Something has to join the keypad film to the controller's moulded face and seal it to IP65, while leaving keys, lamps and display free. 20,000 a year.

Origin at the face's centre, in mm. The face is a recess of 176 x 128 with 4 mm corner chamfers, stepping round a 96 x 15 frame centred at (0, 62); all its corners, the frame's too, are then rounded to 2 mm. The film has embossed keys, 0.5 high inside:
- 18.5 x 17.5 at x = 0, ±24.25, ±48.5, y = -42.5
- 13 x 10 at (-24.25, -9.4)
- 13 x 13 at (48.5, 16) and (48.5, 37.5)

Switch stems under them rest 0.65 above the face, and we want 0.25 of free gap over each. The small keys must not feel stiff.

LEDs of 3 mm shine through at the same five x, y = -29.3; at (-24.25, -19.3), (-48.5, -19.3), (-51.7, 16) and (-51.7, 37.5). The display pane, 75 x 49, sits in a 75.6 x 49.6 seat at (0, 27).

The gap sets the thickness: 0.65 + 0.25 - 0.5 = 0.4 mm. Double-sided adhesive polyester of that thickness bonds, seals and spaces in one layer. It is cut on a steel-rule die between its liners, so all corners are rounded.

The outline follows the recess with 0.3 mm of play. Each large key shares one opening of 18.5 x 25 mm with its lamp, which avoids a web of about 2.4 mm between them. The breaker key's opening takes in its lamp too. The small keys get 1.5 mm of unglued film on the other sides, which lengthens the flexing span and lightens the push. The three lamps with no key beside them have 4 mm holes.

The window opening is 72 x 47 mm, so the adhesive reaches 1 to 1.5 mm over the pane's edge. The narrowest seal to the face is 2.4 mm, between the pane's seat and the name frame.

CAD program (CadQuery, mm):

```python
"""Spacer."""

import cadquery as cq

FLANGE_W = 192
FLANGE_L = 144
RIM_W = 8
RIM_CORNER = 4
RIM_R = 2
NAME_Y = 62
NAME_FRAME = (96, 15)
SPACER_T = 0.4
FILM_PLAY = 0.3
KEY_R = 2
KEY_FREE = 1.5  # unglued film round the small keys keeps them light
KEY_PITCH = 24.25
KEY_Y = -42.5
KEY_W = 18.5
KEY_L = 17.5
SIDE_KEY_W = 13
SIDE_YS = (37.5, 16)
MODE_KEYS = {name: ((k - 2) * KEY_PITCH, KEY_Y, KEY_W, KEY_L) for k, name in enumerate(("stop", "auto", "manual", "test", "start"))}
SMALL_KEYS = {"breaker": (-KEY_PITCH, -9.4, SIDE_KEY_W, 10),
              "mute": (2 * KEY_PITCH, SIDE_YS[1], SIDE_KEY_W, SIDE_KEY_W),
              "scroll": (2 * KEY_PITCH, SIDE_YS[0], SIDE_KEY_W, SIDE_KEY_W)}
KEYS = MODE_KEYS | SMALL_KEYS  # x, y, width, length
MODE_LAMP_Y, LINE_LAMP_Y, ALARM_LAMP_X = -29.3, -19.3, -51.7
LAMPS = ([(x, MODE_LAMP_Y) for x, *_ in MODE_KEYS.values()] + [(-k * KEY_PITCH, LINE_LAMP_Y) for k in (2, 1)]
         + [(ALARM_LAMP_X, y) for y in SIDE_YS])
SINGLE_LAMPS = [lamp for lamp in LAMPS if lamp[1] != MODE_LAMP_Y and lamp[0] != KEYS["breaker"][0]]  # with no key beside them
LAMP_BAND = 7.5
LED_HOLE = 4
WINDOW_Y = 27
WINDOW_W = 72
WINDOW_L = 47
WINDOW_R = 1.5


def face_outline(inset=0):
    """The sunken face inside the rim, which steps round the name strip's frame."""
    x, y = FLANGE_W / 2 - RIM_W, FLANGE_L / 2 - RIM_W
    frame_x, frame_y = NAME_FRAME[0] / 2, NAME_Y - NAME_FRAME[1] / 2
    right = [(x - RIM_CORNER, -y), (x, -y + RIM_CORNER), (x, y - RIM_CORNER),
             (x - RIM_CORNER, y), (frame_x, y), (frame_x, frame_y)]
    left = [(-px, py) for px, py in reversed(right)]
    outline = cq.Wire.makePolygon([cq.Vector(px, py, 0) for px, py in right + left], close=True)
    outline = outline.fillet2D(RIM_R, outline.Vertices())
    face = cq.Workplane(obj=outline).toPending()
    return face.offset2D(-inset) if inset else face


def spacer_openings():
    """Where the film stays free of adhesive, as (width, length, corner radius, x, y)."""
    openings = [(WINDOW_W, WINDOW_L, WINDOW_R, 0, WINDOW_Y)]
    for name, (x, y, width, length) in KEYS.items():
        free = 0 if name in MODE_KEYS else KEY_FREE
        far, near = LAMP_BAND if name in MODE_KEYS else free, LAMP_BAND if name == "breaker" else free
        openings.append((width + 2 * free, length + far + near, KEY_R, x, y + (far - near) / 2))
    return openings


spacer = face_outline(FILM_PLAY).extrude(SPACER_T)
for width, length, radius, x, y in spacer_openings():
    opening = cq.Workplane("XY", origin=(x, y, 0)).rect(width, length).extrude(SPACER_T).edges("|Z").fillet(radius)
    spacer = spacer.cut(opening)
spacer = spacer.cut(cq.Workplane("XY").pushPoints(SINGLE_LAMPS).circle(LED_HOLE / 2).extrude(SPACER_T))

result = spacer
```
